- Base of a hopping robot of about one gram. It ties the rods and the folding linkage together; every milligram counts.
- Datum: centre of the foot, x to the rear.
- Underneath, two crossed carbon strips, 0.6 mm wide, 0.3 mm thick and 50.3 mm long, lie on the diagonals. One passes under the other, and offcuts of the strip, 1.2 mm long, pack it up to the foot at each bond. They take the landings and need bonding at several places.
- The linkage is glued on top at the centre, on a strip 2.6 mm wide. Two 0.5 mm jig pins at (±2.9, 0) locate it.
- Two 0.4 mm mast rods pass through at (-8, ±8.9), leaning 8° inward.
- Two 0.5 mm pegs pass through at (-16, ±15.1).
- Four ends of 0.25 mm sprung hoops pass through on the diagonals, 25.5 mm from the centre, and press outward.
- Dry laboratory floor, drops of 286 mm.
- 10 a year.

The strips carry the bending, so this part only has to hold positions and brace the strips against each other. I cut it by laser from 0.122 mm phenolic laminate, as an open truss: a 32 mm square with 0.2 mm edges, a 16 mm square inside it and a diamond between the middles of the edges, both with 0.15 mm braces. Where the braces meet the strips, lands 2 mm long and 0.6 mm wide take the adhesive. Arms 0.6 mm wide run on from the corners to the hoop holes.

The hub is 2.6 mm square, the width of the linkage's bond. A 0.3 mm spine joins it to the inner square and carries the two pin holes.

The holes are drilled in a jig after cutting, 0.05 mm over the mast rods, pegs and pins, so that they set position. The hoop holes are 0.4 mm, since a hoop's own spring holds it against the outer side. Each hole has a 0.35 mm rim.

The part in build123d (millimetres):

```python
"""Foot. A flat truss: an outer and an inner square, a diamond of braces, a hub on its spine, and lands where the spars are bonded under it."""

from math import sqrt
from build123d import *

CARBON = 0.122  # thickness of the phenolic laminate; there is no carbon in it
PAD_W = 2.6
PIN_D, PIN_X = 0.5, 2.9  # two PTFE-coated pins of the jig set the linkage on the foot's hub, and come out again
FOOT_T = CARBON
SPAR_W = 0.6
LAND_L = 2  # of the truss on a spar, where braces meet
SQUARE = 32
EDGE_W, BRACE_W, SPINE_W = 0.2, 0.15, 0.3  # widths
HUB = PAD_W  # square, under the linkage
ASIDE = 0.9  # along y: mast rods and pegs pass beside the spars, whose fibres stay whole
FOOT_FILLET = 0.1
PAD_RIM = 0.35  # round a hole
HOLE_PLAY = 0.05  # of a rod or pin in its drilled hole
HOOP_HOLE = 0.4  # the smallest drill; a hoop's own spring holds it against the outer side
PEG_D = 0.5
PEG_X, PEG_Y = -SQUARE / 2, SQUARE / 2 - ASIDE  # in the front corners of the square
MAST_D = 0.4
MAST_X, MAST_Y = -SQUARE / 4, SQUARE / 4 + ASIDE  # its rods stand beside the front corners of the inner square
HOOP_SPAN = 51
NODE, CORNER = SQUARE / 4 * sqrt(2), SQUARE / 2 * sqrt(2)  # along a spar
PINS = [(-PIN_X, 0), (PIN_X, 0)]
FROM_LEFT = (Align.MIN, Align.CENTER)


def foot_holes():
    """Where the hoops, the mast, the pegs and the pins pass through the foot, and the drill for each."""
    corner = HOOP_SPAN / 2 / sqrt(2)
    return [([(x, y) for x in (-corner, corner) for y in (-corner, corner)], HOOP_HOLE),
            ([(MAST_X, -MAST_Y), (MAST_X, MAST_Y)], MAST_D + HOLE_PLAY),
            ([(PEG_X, -PEG_Y), (PEG_X, PEG_Y)], PEG_D + HOLE_PLAY),
            (PINS, PIN_D + HOLE_PLAY)]


with BuildPart() as foot:
    with BuildSketch(mode=Mode.PRIVATE) as frame:
        Rectangle(SQUARE + EDGE_W, SQUARE + EDGE_W)
        with PolarLocations(0, 4, 45):
            Rectangle(HOOP_SPAN / 2, SPAR_W, align=FROM_LEFT)
    with BuildSketch(mode=Mode.PRIVATE) as windows:
        grow = 2 * FOOT_FILLET
        Rectangle(SQUARE - EDGE_W - grow, SQUARE - EDGE_W - grow)
        for side, turn in ((SQUARE / sqrt(2), 45), (SQUARE / 2, 0)):
            with PolarLocations(side / 2, 4, turn):
                Rectangle(BRACE_W + grow, side, mode=Mode.SUBTRACT)
        for at in (NODE, CORNER):
            with PolarLocations(at, 4, 45):
                Rectangle(LAND_L + grow, SPAR_W + grow, mode=Mode.SUBTRACT)
        Rectangle(HUB + grow, HUB + grow, mode=Mode.SUBTRACT)
        with Locations((MAST_X, 0)):
            Rectangle(PIN_X - MAST_X, SPINE_W + grow, align=FROM_LEFT, mode=Mode.SUBTRACT)
        for spots, hole in foot_holes():
            with Locations(*spots):
                Circle(hole / 2 + PAD_RIM + FOOT_FILLET, mode=Mode.SUBTRACT)
        offset(amount=FOOT_FILLET)  # rounds the windows' corners
    with BuildSketch():
        add(frame.sketch)
        add(windows.sketch, mode=Mode.SUBTRACT)
        for spots, hole in foot_holes():
            with Locations(*spots):
                Circle(hole / 2 + PAD_RIM)
    extrude(amount=FOOT_T)
    for spots, hole in foot_holes():
        with Locations(*spots):
            Hole(hole / 2)

result = foot.part
```
